Each plug of a data cable carries its type and serial number on top, where the plug slides into a metal cage.

- Seat: a flat recess in nickel-plated metal, 18.9 x 10.6 mm and 0.2 mm deep, with 0.5 mm corner radii.
- The cage's wall passes over the recess at every plugging and must not scrape the print or lift an edge.
- Placed by hand or by a simple applicator, so it needs some room for error.
- It stays readable and stuck at 0 to 70 °C in dry air, for the life of the cable.
- Needed: 400,000 a year, each with its own number.

White adhesive PET film takes print and stays stable at 70 °C. It is cut on a steel-rule die, which suits a flat outline.

The film is 0.1 mm thick in a recess 0.2 mm deep, so its face lies 0.1 mm below the plug's surface and the cage passes over it. The outline of 18.2 x 9.9 mm leaves 0.35 mm all round for placing errors; an edge that climbed the recess's wall would be caught at the next plugging. The corners have a radius of 1.5 mm, because square corners of a film peel first. That radius also keeps them well clear of the recess's own 0.5 mm corners.

CAD program (CadQuery, mm):

```python
"""Plug label."""

import cadquery as cq

FILM_T = 0.1
LABEL_L = 18.2
LABEL_W = 9.9
LABEL_R = 1.5

result = (
    cq.Workplane("XY")
    .rect(LABEL_L, LABEL_W)
    .extrude(FILM_T)
    .edges("|Z")
    .fillet(LABEL_R)
)
```
